To know its drawing speed, a wire drawing machine counts the teeth of a 20-tooth chain sprocket on its capstan shaft with an M12 × 1 sensor, 45 mm long and 45 g, and this lug holds that sensor on the steel bulkhead behind which the sprocket turns. The sensor points straight at the shaft, its axis 26.5 mm behind the bulkhead's rear face, and its tip must be set 1 mm from the tooth tips and locked by two thin nuts, 17 mm across flats. The chain's two runs pass about 34 mm to either side of the sensor's axis, chain oil is about, and 40 lugs are needed a year.

The sensor weighs only 45 g, so the lug's job is to hold a position, not a load. A flat piece of 4 mm S235 does that. It is laser cut and welded by its straight edge to the bulkhead, then painted with it.

The hole's centre is 26.5 mm from the welded edge, which puts the sensor over the teeth without any adjustment in that direction. The hole is 12.5 mm, so the threaded body slides through, and the two nuts set the 1 mm gap and clamp the lug between them.

The lug is 26 mm wide and reaches 13 mm past the hole's centre. A 17 mm nut measures 19.6 mm over its corners, so it bears fully, with 3.2 mm to spare on three sides. Half the width is 13 mm, well inside the 34 mm to the chain. The two free corners are rounded to 5 mm.

The part in build123d (millimetres):

```python
"""Counter lug. The origin is the hole's centre, on the side toward the sprocket: x points backward, so that the edge welded to the bulkhead's rear face lies at x = -26.5, and z points away from the shaft."""

from build123d import *

UP = (0, 0, 1)
RIGHT = (1, 0, 0)
BACK = (0, 1, 0)
SKIN = 4
HOUSING_Y1 = 417
HUB_Y = (440, 480)
TOOTH_W = 7
COUNTER_D = 12
COUNTER_LUG_W = 26
COUNTER_Y = HUB_Y[0] + TOOTH_W / 2


def at(point, z=UP, x=None):
    """A place: its origin, and the way its z points."""
    return Plane(point, x or (BACK if abs(z[0]) == 1 else RIGHT), z).location


def outline(points, plane=Plane.XY):
    """A closed outline; a third number rounds that corner, or chamfers it if it is negative."""
    with BuildSketch(plane) as sketch:
        with BuildLine():
            Polyline(*[p[:2] for p in points], close=True)
        make_face()
        for p in points:
            if len(p) > 2:
                (fillet if p[2] > 0 else chamfer)(sketch.vertices().sort_by_distance((p[0], p[1], 0))[0], abs(p[2]))
    return sketch.sketch


def drill(points, way, d, depth):
    """Holes that start at the points and go that way. Tapped holes are drawn at the thread's size."""
    with Locations(*[at(p, way) for p in points]):
        Cylinder(d / 2, depth, align=(Align.CENTER, Align.CENTER, Align.MIN), mode=Mode.SUBTRACT)


half, root = COUNTER_LUG_W / 2, HOUSING_Y1 - COUNTER_Y
with BuildPart() as lug:
    extrude(outline([(root, -half), (half, -half, 5), (half, half, 5), (root, half)]), SKIN)
    drill([(0, 0, 0)], UP, COUNTER_D + 0.5, SKIN)

result = lug.part
```
